In a fast oscillating knife, the blade rod swivels on two small bearings inside a cup. This nut keeps them there. Datum: the front face of the bearings, z forward.

- Bearings: 5 × 16 × 5 mm preloaded pair. Only the outer ring may be touched; the inner ring turns with the rod.
- Rod: 8 mm in diameter from z = 0 forward.
- Cup: female M17 × 0.75 from z = 1.3 to its rim at z = 5.4.
- A fixed bush comes as near as z = 6.3 at the front of the stroke.
- Load: at most 256 N, reversing 300 times a second. Acceleration: 2,130 m/s², so every gram adds 2.1 N.
- It must be tightened with the rod in place.
- 200 a year.

Every gram costs 2.1 N of shaking force. In 7075 the nut weighs about 2.3 g; steel would weigh about 6.4 g and add some 9 N. The strength is ample, since 256 N spread over 4 mm of M17 thread is only a few MPa. But a load that reverses 300 times a second can work a plain thread loose, so the nut goes in with removable thread locker, applied sparingly to keep it out of the bearings.

It is turned, with thread and bearing rim cut in one chucking so that the rim presses evenly on the preloaded pair. The rim runs from 13 to 15.8 mm in diameter and stands 0.5 mm proud, which keeps the rest of the nut off the inner ring. The bore is 8.5 mm, leaving 0.25 mm round the rod.

The nut is 5.4 mm long and finishes flush with the cup, 0.9 mm short of the fixed bush. A hexagon would have no room there, so two 1.5 mm holes, 12 mm apart, take a pin spanner past the rod.

CAD program (OpenSCAD, mm):

```openscad
// Cup nut.

$fn = 96;

B625 = [5, 16, 5];
ROD_D = 8;
CUP_FLOOR = 14.6;
CUP_TOP = 30;
CUP_THREAD = 17;

eps = 0.5;

// A hole down from the origin; it ends in the drill's 118 degree point.
module drill(d, depth) {
    rotate_extrude()
        polygon([
            [0, eps],
            [0, -depth - d / 2 / tan(59)],
            [d / 2, -depth],
            [d / 2, eps]
        ]);
}

CUP_SEAT = CUP_FLOOR + 2 * B625[2];
CUP_NUT_L = CUP_TOP - CUP_SEAT;
SEAT_R = (B625[1] - 0.2) / 2;
SEAT_CHAMFER = 0.2;
THREAD_CHAMFER = 0.5;

module cup_nut_section() {
    polygon([
        [13 / 2, 0],
        [SEAT_R - SEAT_CHAMFER, 0],
        [SEAT_R, SEAT_CHAMFER],
        [SEAT_R, 1.4],
        [CUP_THREAD / 2 - THREAD_CHAMFER, 1.4],
        [CUP_THREAD / 2, 1.4 + THREAD_CHAMFER],
        [CUP_THREAD / 2, CUP_NUT_L],
        [(ROD_D + 0.5) / 2, CUP_NUT_L],
        [(ROD_D + 0.5) / 2, 0.5],
        [13 / 2, 0.5]
    ]);
}

module nut() {
    difference() {
        rotate_extrude() cup_nut_section();

        // for a pin spanner
        for (y = [-6, 6])
            translate([0, y, CUP_NUT_L]) drill(1.5, 2.5);
    }
}

nut();
```
